The deck of a mower hangs on cross shafts of 25 mm diameter, and each shaft end needs a bearing housing on the inner face of an 8 mm side plate. The shaft turns slowly through 30 degrees each way in a wrapped bush, 28 mm outside and 20 mm long, and stops 1.5 mm short of the plate; three M8 screws, 16 mm long, come through the plate from outside on a 58 mm circle. A lever on the shaft leaves 60 mm of room from the plate, the radial load reaches 3 kN when the lift stalls, and the yearly need is 800 housings for wet and dusty work.

Screws from outside mean that the housing itself must hold the threads. It becomes a flanged sleeve, turned from C45 bar, with the flange flat against the plate.

The flange is 76 mm across and 10 mm thick. The 16 mm screws pass 8 mm of plate, so 8 mm of thread engage, one screw diameter. On the 58 mm circle, 4 mm of metal remain between each thread and the sleeve's outside, and 5 mm to the rim.

The sleeve is 42 mm outside and 25 mm long, well inside the lever's room. Its bore holds the bush by a press fit, flush with the inner end, and a small chamfer there leads it in. At 3 kN the bush sees 3000 / (25 × 20) = 6 MPa, which is low for such slow turning.

The model, in CadQuery:

```python
"""Pivot housing."""

import cadquery as cq

PIVOT_D, PIVOT_L, PIVOT_FLANGE, PIVOT_FLANGE_T, PIVOT_PCD, PIVOT_BUSH = 42, 25, 76, 10, 58, (28, 20)

bore = PIVOT_BUSH[0] / 2

result = (
    cq.Workplane("XZ")
    .polyline([
        (bore, 0),
        (PIVOT_FLANGE / 2, 0),
        (PIVOT_FLANGE / 2, PIVOT_FLANGE_T),
        (PIVOT_D / 2, PIVOT_FLANGE_T),
        (PIVOT_D / 2, PIVOT_L - 1),
        (PIVOT_D / 2 - 1, PIVOT_L),
        (bore + 0.5, PIVOT_L),
        (bore, PIVOT_L - 0.5),
    ])
    .close()
    .revolve(360, (0, 0, 0), (0, 1, 0))
    .copyWorkplane(cq.Workplane("XY", origin=(0, 0, PIVOT_FLANGE_T)))
    .polarArray(PIVOT_PCD / 2, 0, 360, 3)
    .hole(8)
)
```
